Design the can that closes the back of a panel-mounted coaxial switch and keeps hands and dust off its coils and circuit board; 300 a year, indoors. Heights are from the flange it faces: a 60.4 mm round spigot rises 2.0, a 59.5 mm board lies inside, and four M3 columns end at 48.0, at radius 26, from 40° in 90° steps. A 25-pin D-sub is centred there with its mounting face also at 48.0; its D-shaped shell is 39.8 by 9.2 with 10° sides, stands 5.9 high, and is held by two 4-40 jack posts 47.04 apart, at 90° and 270°, with its wide side toward 0°. Panel screw heads outside limit the diameter to 69 mm.

A drawn can would need a press tool that 300 a year do not repay, so the cover is turned from 6061-T6 bar, its end is milled, and it is anodised.

The bore is 60.5: 0.1 over the spigot, which centres it, and 0.5 clear of the board all round. With a 1 mm wall the outside is 62.5. The end wall is also 1 mm, so 4.9 of the connector's shell still stands out for the plug.

The length is 48.7. The end wall lands on the columns at 48.0 while the rim stays 0.3 off the flange, so the four screws clamp on the columns as long as the height errors add up to less than 0.3.

The D opening follows the shell with 1 mm all round, because the cover is lowered over a connector already fixed to the board. Screw holes are 3.4, jack post holes 3.1. A 0.3 chamfer in the mouth finds the spigot.

CAD program (OpenSCAD, mm):

```openscad
// Cover. Its rim is z = 0.

$fn = 180;

LEAD_IN = 0.3;  // chamfer where one piece enters another
EDGE_BREAK = 0.2;
CLEARANCE = 3.4;  // ISO 273, M3
COVER_D = 62.5;
COVER_L = 48.7;
COVER_WALL = 1;
COVER_BORE = COVER_D - 2 * COVER_WALL;
PILLAR_R = 26;  // the four cover screws and the columns under them
PILLAR_ANGLE = 40;
DSUB_POSTS = 47.04;
DSUB_SLANT = 10;
DSUB_L = 38.96;
DSUB_W = 8.36;
DSUB_R = 2.6;
DSUB_HOLE = 3.1;
OPENING_R = 4;  // corner radius of the cover's opening
eps = 0.01;

function polar(radius, angle) = [radius * cos(angle), radius * sin(angle)];

PILLAR_ANGLES = [for (k = [0:3]) PILLAR_ANGLE + 90 * k];
PILLARS = [for (angle = PILLAR_ANGLES) polar(PILLAR_R, angle)];
JACKS = [[0, DSUB_POSTS / 2], [0, -DSUB_POSTS / 2]];

// The D of the connector with that corner radius; its wide side is +x.
module d_outline(radius) {
    x = DSUB_W / 2 - DSUB_R;
    y = DSUB_L / 2 - DSUB_R;
    narrow = y - 2 * x * tan(DSUB_SLANT);
    offset(r = radius)
        polygon([[x, -y], [x, y], [-x, narrow], [-x, -narrow]]);
}

// The round cup, open at the rim.
module shell() {
    rotate_extrude()
        polygon([
            [0, COVER_L - COVER_WALL],
            [COVER_BORE / 2, COVER_L - COVER_WALL],
            [COVER_BORE / 2, LEAD_IN],
            [COVER_BORE / 2 + LEAD_IN, 0],
            [COVER_D / 2 - EDGE_BREAK, 0],
            [COVER_D / 2, EDGE_BREAK],
            [COVER_D / 2, COVER_L - EDGE_BREAK],
            [COVER_D / 2 - EDGE_BREAK, COVER_L],
            [0, COVER_L]
        ]);
}

module cover() {
    difference() {
        shell();
        translate([0, 0, COVER_L - COVER_WALL - eps])
            linear_extrude(COVER_WALL + 2 * eps) {
                d_outline(OPENING_R);
                for (p = PILLARS) translate(p) circle(d = CLEARANCE);
                for (p = JACKS) translate(p) circle(d = DSUB_HOLE);
            }
    }
}

cover();
```
